A toy's transmitter has a wire aerial whose end comes out through the top wall. Design the cover that protects it and shows the user which way to point the set.

With z = 0 at the wall's outer face and z outward, the 1 mm wire lies on the axis and ends at z 4. The wall is 2 mm thick. Its 9.1 mm hole is split across the middle, because the case's two shells meet there. Away from that seam the wall leans inward, by 3° on one side and 5° on the other.

The cover may reach z 75. It must let 2.4 GHz through and be held by closing the shells, with no other fixing. People will lift the set by it: 3.5 N at its tip. Yearly need: 100,000.

Radio has to pass, so the sleeve is plastic: ABS, injection moulded in a tool split along the axis, with a long core for the bore.

A 9 mm neck sits in the 9.1 mm hole between a 12.5 mm flange inside and a 13.5 mm base outside. The neck is about 2.8 mm long for a 2 mm wall, because the leaning wall takes up to 0.55 mm more at the flange's edge. Closing the shells traps it.

It stands out 49 mm and tapers to about 8 mm with a rounded tip, long enough to point with. The bore narrows from 6 mm to 4.4 mm, so the core draws out, and the tip stays closed by 2 mm.

Lifted by the tip, the neck sees 3.5 × 49 = 172 N mm, or about 3 MPa, which ABS carries easily. The base is up to 3.8 mm thick and may show sink marks; I accept that for its shape.

CAD program (build123d, mm):

```python
"""Aerial sleeve."""

from functools import cache
from build123d import *

CASE_WALL = 2
HEAD = [(29, 62), (28.5, 50), (33.5, 32), (22, 22)]
AERIAL_TIP, AERIAL_D, AERIAL_BASE_D, AERIAL_NECK = 111, 8, 13.5, 9
CUT = Mode.SUBTRACT


def outline(points, radius=0):
    """A sketch of a polygon, anticlockwise, with its corners rounded."""
    if sum(a[0] * b[1] - a[1] * b[0] for a, b in zip(points, [*points[1:], points[0]])) < 0:
        points = points[::-1]
    with BuildSketch() as sketch:
        Polygon(*points, align=None)
        if radius:
            fillet(sketch.vertices(), radius)
    return sketch.sketch


def turned(profile, mode=Mode.ADD, at=Location()):
    """Revolves a profile of (radius, z) about z."""
    add(revolve(Plane.XZ * outline(profile).face(), Axis.Z, mode=Mode.PRIVATE).moved(at), mode=mode)


HEAD_Y = HEAD[0][1]


def aerial_bore():
    with BuildPart() as bore:
        turned([(0, -8), (3, -8), (3, 0), (2.2, AERIAL_TIP - HEAD_Y - 4), (1.2, AERIAL_TIP - HEAD_Y - 2), (0, AERIAL_TIP - HEAD_Y - 2)])
    return bore.part


@cache
def make_aerial_sleeve():
    long, base, neck, r = AERIAL_TIP - HEAD_Y, AERIAL_BASE_D / 2, AERIAL_NECK / 2, AERIAL_D / 2
    inside = -CASE_WALL - 0.75
    with BuildPart() as sleeve:
        turned([(0, inside - 1.9), (base - 0.5, inside - 1.6), (base - 0.5, inside - 0.1), (neck, inside), (neck, 0.05), (base, 0.15), (base - 0.2, 15), (r + 0.3, 24), (r - 0.1, long), (0, long)])
        fillet(sleeve.edges().group_by(Axis.Z)[-1], r - 0.6)
        add(aerial_bore(), mode=CUT)
    return sleeve.part


result = make_aerial_sleeve()
```
